- Takes knocks at the back of a 120 kg tunnel robot, and serves as its towing point.
- Datum: middle of the rear cover's upright face, 220 above the floor; distances run outward from that face.
- Two round steel stays, 16 across, stand out of the cover 120 to each side of the middle. Their ends can be shaped to suit.
- Switches higher up on the robot reach 92 out; the bumper must reach at least as far.
- The rear tyres start 223 to each side and reach 5 out at this height. Keep clear of them.
- It must slide off corners instead of hooking on them.
- Load: 1 kN, pushed or pulled, at the middle.
- Mud, water and scraping rock; two pieces a year.

One bent tube does the whole job, and at two a year it needs only a bender. I take S355 tube, 20 x 2.5, with its axis 82 from the cover, so that its face reaches the required 92.

With 1 kN midway between stays 240 apart, the moment is at most 1,000 x 0.24 / 4 = 60 N m. The tube's section modulus is 537 mm³, so the stress is 112 MPa. A 1 kN knock on the very end, 146 beyond a stay, gives 272 MPa and still doesn't bend it for good.

The corners lie 218 to each side. There the tube turns 45° toward the robot and runs another 68, so a rock edge slides off. The bends have a 40 mm radius, twice the tube's diameter. The ends stay about 20 clear of the tyres. The stays are welded on, and all is powder coated together. Ribbed plastic plugs then close the tube's ends, since the powder doesn't protect its bore from mud and water.

CAD program (build123d, mm):

```python
"""Rear bumper. x points away from the robot, y sideways, z up; the origin is the middle of the tube's axis, 82 out from the cover's face."""

import math
from build123d import *

def polar(r, angle):
    return r * math.cos(math.radians(angle)), r * math.sin(math.radians(angle))


TUBE_D, TUBE_WALL, BUMPER_HALF, BUMPER_END, BUMPER_BEND, BUMPER_R = 20, 2.5, 218, 68, 45, 40
CUT = Mode.SUBTRACT


def bumper_line():
    x, y = polar(BUMPER_END, 90 + BUMPER_BEND)
    return [(x, -BUMPER_HALF - y), (0, -BUMPER_HALF), (0, BUMPER_HALF), (x, BUMPER_HALF + y)]


def bumper_tube():
    with BuildLine() as path:
        FilletPolyline(*bumper_line(), radius=BUMPER_R)
    with BuildSketch(Plane(path.line @ 0, z_dir=path.line % 0)) as section:
        Circle(TUBE_D / 2)
        Circle(TUBE_D / 2 - TUBE_WALL, mode=CUT)
    sweep(section.sketch, path.line)


with BuildPart() as p:
    bumper_tube()

result = p.part
```
